A bench welding machine stands on six feet that hold the underside of its table 60 mm above the bench, so that cables can run beneath. Each foot sits under an 8 mm wide T-slot. The M8 nut in that slot has its thread from 3.3 to 10.9 mm above the table's underside, and the slot ends at 12.25 mm. Machine and work together weigh about 1,300 N, and on an uneven bench two feet may carry it all, 650 N each. The feet must not scratch the bench, and are fitted from below. Sixty are made a year.

Acetal doesn't mark a bench and turns quickly from rod, which suits sixty pieces a year.

The foot is 60 mm high. Its 40 mm body carries a 58 mm flange at the top, which bridges the slot and steadies the foot against tipping. A screw through the full height would have to be over 70 mm long. So a 25 mm recess runs 43 mm up from below and leaves 17 mm to clamp. An M8 x 30 screw with a 24 x 2 mm washer then reaches 11 mm into the slot, through the nut and short of the slot's floor.

The recess leaves a ring to stand on, 36 mm outside after its 2 mm chamfer. That is 527 mm², so 650 N presses with 1.2 MPa.

The model, in build123d:

```python
"""Foot."""

import math
from build123d import *

UP = (0, 0, 1)
DOWN = (0, 0, -1)
BACK = (0, 1, 0)
RIGHT = (1, 0, 0)
BELOW = (Align.CENTER, Align.CENTER, Align.MAX)
CLEARANCE = {3: 3.4, 4: 4.5, 5: 5.5, 6: 6.6, 8: 9}
LEAD_IN = 0.5
FOOT_D = 40
FOOT_H = 60
FOOT_GRIP = 17
FOOT_RECESS = 25


def on(x, y, z, way=UP, along=None):
    """A place whose z axis points the given way, and whose x axis runs along."""
    return Plane((x, y, z), x_dir=along or (BACK if way[0] else RIGHT), z_dir=way).location


def drilled(places, d, depth, point=False):
    with Locations(*places):
        Cylinder(d / 2, depth, align=BELOW, mode=Mode.SUBTRACT)
        if point:
            with Locations((0, 0, -depth)):
                Cone(0, d / 2, d / 2 / math.tan(math.radians(59)), align=BELOW, mode=Mode.SUBTRACT)


def turned(*steps, z=0, edge=LEAD_IN, ends=None):
    """Revolves (diameter, length) steps upward from z. Ends and shoulders are chamfered; a step marked "groove" keeps square flanks."""
    low, high = ends or (edge, edge)
    points = [(0, z)]
    for k, (d, length, *_) in enumerate(steps):
        cuts = []
        for other, end in ((k - 1, low), (k + 1, high)):
            if not 0 <= other < len(steps):
                cuts.append(end)
            else:
                cuts.append(edge if len(steps[other]) == 2 and d - steps[other][0] > 3 * edge else 0)
        a, b = cuts
        points += [(d / 2 - a, z)] * bool(a) + [(d / 2, z + a), (d / 2, z + length - b)] + [(d / 2 - b, z + length)] * bool(b)
        z += length
    with BuildSketch(Plane.XZ) as half:
        Polygon(*points, (0, z), align=None)
    revolve(half.sketch, Axis.Z)


with BuildPart() as foot:
    turned((FOOT_D, FOOT_H - 8), (58, 8), ends=(2, LEAD_IN))
    drilled([on(0, 0, 0, DOWN)], FOOT_RECESS, FOOT_H - FOOT_GRIP)
    Hole(CLEARANCE[8] / 2)

result = foot.part
```
